A small brushed motor starts the gear train of a dish positioner, and we need the pinion on its shaft. Distances are from the motor's mounting face.

The shaft is 2 mm in diameter. From 9.5 to its end at 13.6 it has a flat 0.5 mm from centre. The pinion drives a PA6 gear of 45 teeth, module 0.5, 20°, shifted inward by 0.3 module; its axis is 15 mm away and its face runs from 10 to 13. The stage ratio is 3:1. A steel plate stands across the shaft's end at 14.0.

Torque is 9 mN m at the current limit, at up to 5,600 rpm. People will hear it from the roof, so keep it quiet. It runs in synthetic grease from −25 to +70 °C, 30,000 a year.

A 3:1 ratio against 45 teeth means 15 teeth. The pinion is shifted outward by 0.3 module, which matches the gear at 15 mm and thickens the tooth roots. The load is small: 9 mN m at 3.75 mm radius is 2.4 N.

So noise and wear choose the material. Acetal runs quietly against PA6 in grease, and moulding gives teeth and flatted bore in one shot.

The bore is 1.95 mm for a 2 mm shaft, a light press, and its flat takes the torque. At the tooth root there are still 2.3 mm of wall round it, enough to keep the grip from splitting the plastic.

At 4.1 mm long it covers the gear's 3 mm face with half a millimetre over at each side. It can't wander far: the end of the shaft's flat stops it one way, and the steel plate, 0.4 mm off, the other.

CAD program (CadQuery, mm):

```python
"""Motor pinion. Pushed onto the motor's flat; the flat's end and the frame plate keep it in place.
The motor's mounting face is at z = 19.4, and its shaft points to +z."""

import math
import cadquery as cq

STAGES = [(0.5, 15, 45), (0.5, 15, 45), (0.5, 14, 58), (0.7, 14, 40), (0.7, 18, 42)]  # module, pinion, wheel
SHIFT, GEAR_BACKLASH = 0.3, 0.06  # pinions are shifted out and wheels in
PINION_LEVELS = (28.9, 33)
MOTOR_FLAT = 0.5
PUSH_BORE = 1.95


def sin(degrees):
    return math.sin(math.radians(degrees))


def cos(degrees):
    return math.cos(math.radians(degrees))


def tan(degrees):
    return math.tan(math.radians(degrees))


def polar(r, angle):
    return (r * cos(angle), r * sin(angle))


def gear_outline(plane, module, teeth, shift=0.0, backlash=GEAR_BACKLASH):
    """An involute gear of 20 degrees with a tooth on +x."""
    pitch = module * teeth / 2
    angle = math.radians(20)
    base, tip, root = pitch * math.cos(angle), pitch + module * (1 + shift), pitch - module * (1.25 - shift)
    thick = module * (math.pi / 2 + 2 * shift * tan(20)) - backlash

    def half(r):
        roll = math.acos(min(base / r, 1))
        return math.degrees(thick / 2 / pitch + math.tan(angle) - angle - math.tan(roll) + roll)

    foot = max(base, root) if base > root + 0.1 * module else root
    middle = (foot + tip) / 2
    outline = plane.moveTo(*polar(root, -half(foot)))
    for k in range(teeth):
        a = 360 * k / teeth
        if foot > root:
            outline = outline.lineTo(*polar(foot, a - half(foot)))
        outline = (
            outline.threePointArc(polar(middle, a - half(middle)), polar(tip, a - half(tip)))
            .lineTo(*polar(tip, a + half(tip)))
            .threePointArc(polar(middle, a + half(middle)), polar(foot, a + half(foot)))
        )
        if foot > root:
            outline = outline.lineTo(*polar(root, a + half(foot)))
        if k < teeth - 1:
            outline = outline.lineTo(*polar(root, a + 360 / teeth - half(foot)))
    return outline.close()


def flatted(plane, d, flat):
    """A circle with a flat on +x, that far from its centre."""
    y = math.sqrt((d / 2) ** 2 - flat**2)
    return plane.moveTo(flat, y).threePointArc((-d / 2, 0), (flat, -y)).close()


z0, z1 = PINION_LEVELS
plane = cq.Workplane("XY", origin=(0, 0, z0))
module, teeth, _ = STAGES[0]

bore = flatted(plane, PUSH_BORE, MOTOR_FLAT).extrude(z1 - z0)
result = gear_outline(plane, module, teeth, SHIFT).extrude(z1 - z0).cut(bore)
```
